On top of our toy robot's head sits a round pad that the child taps, or slaps, to make it react.

The head is a barrel about a side-to-side axis, of radius 35 in the middle, curving in toward the ears on an arc of radius 66.9. The pad's axis crosses the barrel's axis in the middle and leans 4 degrees back from upright. All heights are along it, from the barrel's axis.

- A cover 1.6 thick lies on the barrel, with a 36.3 hole for the pad. Under it, the head's shell has a 39.8 hole.
- The switch's plunger ends at 27.4 and travels 0.25. A soft buffer on it, 4 across and 1.6 thick with a stem 2 across and 2.5 long, must start at 27.6.
- Stop ribs stand 12.5 to each side, in front and behind, with their tops at 26.8.

Cover and shell are split across the head; the pad is laid into their front halves from behind, before the rear halves close round it. We need 100,000 a year.

Switch, cover and ribs leave one moving cap with a skirt. It is injection moulded in ABS, which takes slaps and can be coloured through.

The top follows the barrel and is drawn 0.1 above the cover. At rest the pad sinks by up to 0.2, until the buffer meets the plunger, so the top lies about flush; the finger finds it by its grooves. It is just under 36 across in the 36.3 hole, and 1.6 thick. Two shallow ring grooves decorate it.

Below the cover the skirt widens to 38.6. That is more than the hole, so the pad can't be pulled out, and it clears the shell's 39.8. Its upper face lies 0.25 under the barrel's surface, which lets the pad float.

The skirt ends at 27.6, about 0.8 above the ribs. The switch closes well before that; then the buffer gives, and the ribs take the slap. The skirt is 2.5 thick there, so it lands on a broad edge.

A post in the middle ends at 29.2, 1.6 above the rim, and its 1.86 hole grips the buffer's stem.

The model, in build123d:

```python
"""Tap pad."""

import math
from functools import cache
from build123d import *

FRONT = 1
DRAFT = 1.0
PIN_DRAFT = 0.7
BORE_DRAFT = 0.55
LINE_W, LINE_DEEP = 0.6, 0.35  # moulded panel lines
FAR = 45  # beyond every shell
PILOT = 1.8
POST_D = 4.6
HEAD_R, HEAD_END_R, HEAD_HALF = 35, 24.8, 35.5
RIM_X = 40.5
CROWN_T = 1.6
PAD_R = 17.9
PAD_FLANGE_R = 19.3
PAD_RIM = 27.6
PAD_RING_R = 14
BUTTON_FLOAT = 0.25
BUFFER_T = 1.6


def slope(degrees):
    return math.tan(math.radians(degrees))


def pin(at, d, z0, z1, draft=0):
    """A round pin, d across at z0, narrowing toward z1 by its draft."""
    place, length = Plane((*at, z0), x_dir=(1, 0, 0), z_dir=(0, 0, z1 - z0)), abs(z1 - z0)
    return Solid.make_cone(d / 2, d / 2 - length * slope(draft), length, place) if draft else Solid.make_cylinder(d / 2, length, place)


def common(shape, *others):
    for other in others:
        shape = Part(shape.intersect(other).solids())
    return shape


def less(shape, *others):
    return Part(shape.cut(*others).solids())


def turned(*profile, side=0):
    """A body about x from runs of (x, radius): two points are a line, more a spline. With side, only that half."""
    points = [[Vector(x, r, 0) for x, r in run] for run in profile]
    edges = [Edge.make_spline(run) for run in points if len(run) > 2]
    path = [[Vector(points[0][0].X, 0, 0)], *points, [Vector(points[-1][-1].X, 0, 0)]]
    edges += [Edge.make_line(*run) for run in points if len(run) == 2]
    edges += [Edge.make_line(a[-1], b[0]) for a, b in zip(path, path[1:] + path[:1]) if (a[-1] - b[0]).length > 1e-6]
    face = Face(Wire(edges))
    return Solid.revolve(face, 180, Axis((0, 0, 0), (side, 0, 0))) if side else Solid.revolve(face.rotate(Axis.X, -90), 360, Axis.X)


def pilot(at, tip, side):
    """The hole that grips the buffer's stem; it narrows toward side."""
    return pin(at, PILOT + 0.06, tip - side, side * (FAR + 1), BORE_DRAFT)


def post(at, tip, side):
    """A boss that the buffer's stem enters at the level tip; its root lies toward side."""
    return less(pin(at, POST_D, tip, side * FAR, -PIN_DRAFT), pilot(at, tip, side))


def barrel_run(inset, half, start=None):
    """The head's outline from ear to ear, or from start on: an arc."""
    radius, start = (HEAD_HALF ** 2 + (HEAD_R - HEAD_END_R) ** 2) / (2 * (HEAD_R - HEAD_END_R)), start or -half
    return [(x, HEAD_R - radius + math.sqrt((radius - inset) ** 2 - x * x)) for x in (start + (half - start) * k / 8 for k in range(9))]


@cache
def barrel(inset, side=0):
    return turned(barrel_run(inset, RIM_X), side=side)


under = lambda inset, radius, draft=DRAFT: common(barrel(inset, FRONT), pin((0, 0), 2 * radius, PAD_RIM, FAR, draft))
rings = [less(pin((0, 0), 2 * r + LINE_W, PAD_RIM, FAR), pin((0, 0), 2 * r - LINE_W, 0, FAR), barrel(LINE_DEEP - CROWN_T, FRONT)) for r in (PAD_RING_R, PAD_RING_R + 1.6)]
with BuildPart() as pad:
    add([under(-CROWN_T - 0.1, PAD_R + 0.1), under(BUTTON_FLOAT, PAD_FLANGE_R)])
    add(less(under(-0.1, PAD_R - 1.1), post((0, 0), PAD_RIM + BUFFER_T, FRONT)), mode=Mode.SUBTRACT)  # the hollow, but for the post; the buffer on the post presses the switch
    add(rings, mode=Mode.SUBTRACT)

result = pad.part
```
